On the port side of an unmanned aircraft, four control servos must each come out through the lower skin together with their cover, which makes 160 covers a year, used outdoors. Take the skin's outside under the servo's shaft, in the push rod's plane, as datum, with x aft, z into the panel and the servo toward -y: the window is 58 x 50 mm clear, centred on x = -10, y = -26; the surrounding frame has pilot holes for 2.2 mm screws on 67 x 60 mm about the same centre; the servo lies on its side, its shaft at z = 10, its case 40 x 20 mm, its lugs' mounting face at y = -20.5, with holes on 48 x 10 mm. Its lead, 4 mm thick, leaves the case's forward end at y = -40, z = 10. Its arm, 8 mm wide, fills y = -3.5 to -6.5, points out of the panel within 6 degrees of square, swings 25 degrees each way and can pull 179 N at stall.

Cover and servo bracket are one piece, so the same four screws release both from the panel. I print it in ASA, which stands sunlight, with the outside face down and no hollow fill, because the posts need their full section. A mould would not pay at 160 a year.

The plate is 77 x 70 mm and 3 mm thick. It lies on the skin and overlaps the window for the screws. Two posts, 7.6 x 16 mm and 19 mm tall, rise through the window at either end of the servo's case, with 0.4 mm of play. The servo's lugs screw to them through 2.3 mm pilot holes, 10 mm deep.

At stall each post takes about 90 N, 10 mm above the plate. In a post only 10 mm deep in y, bending at the root would be 900 N mm / (10 x 7.6² / 6) = 9 MPa. The pull's sideways offset from the posts and the arm's torque would add about 7 MPa. The sum of 16 MPa matters because it pulls across the printed layers. Solid ASA breaks there at roughly 25 MPa, and the sharp corner at the root would use up most of that margin. So the posts are 16 mm deep, which brings the stress down to 16 MPa / 1.6 = 10 MPa or less and leaves a factor of 2.5 for that corner. They end 1.5 mm short of the servo's lead, so they can't grow much further.

The posts also set the plate's thickness. Each root's 900 N mm goes on into it, half to either side, and over some 30 mm of width a plate of 1.4 mm would see 450 N mm / (30 x 1.4² / 6) = 46 MPa, where printed ASA bears about 40 MPa along its layers. At 3 mm this comes down to 10 MPa. The whole thickness lies outside the skin, so the servo keeps its place.

The arm's slot is 28 x 5 mm. The arm needs about 12.5 mm each way at the outer face, and has 1 mm free on each side.

The model, in build123d:

```python
"""Left servo hatch."""

from build123d import *

SERVO_W = 10
BALL_W = 3.5
SERVO_MIDDLE = (-10, 26)
SERVO_FLANGE = (18, 20.5)
SERVO_HOLES = [(x, w) for x in (-34, 14) for w in (-5, 5)]  # standard 40 x 20 servo, holes on 48 x 10
HATCH_SCREWS = [(SERVO_MIDDLE[0] + i * 33.5, SERVO_MIDDLE[1] + j * 30) for i in (-1, 1) for j in (-1, 1)]
HATCH_SIZE = (77, 70)
SERVO_HATCH_T = 3  # the posts' roots bend it
UP = (Align.CENTER, Align.CENTER, Align.MIN)


def hand(side):
    """Turns the piece in hand into its port twin."""
    if side < 0:
        mirror(about=Plane.XZ, mode=Mode.REPLACE)


side = -1

with BuildPart() as p:
    with BuildSketch():
        with Locations(SERVO_MIDDLE):
            RectangleRounded(*HATCH_SIZE, 5)
        with Locations((0, BALL_W + 1.5)):
            RectangleRounded(28, 5, 2, mode=Mode.SUBTRACT)
        with Locations(*HATCH_SCREWS):
            Circle(1.3, mode=Mode.SUBTRACT)
    extrude(amount=-SERVO_HATCH_T)
    with Locations(*((x, SERVO_FLANGE[1] + 8) for x in (SERVO_HOLES[0][0] - 0.2, SERVO_HOLES[-1][0] + 0.2))):
        Box(7.6, 16, 2 * SERVO_W - 1, align=UP)  # ends just short of the servo's lead
    with Locations(*((x, SERVO_FLANGE[1] + 5, SERVO_W + w) for x, w in SERVO_HOLES)):
        Cylinder(1.15, 10, rotation=(90, 0, 0), mode=Mode.SUBTRACT)
    hand(side)

result = p.part
```
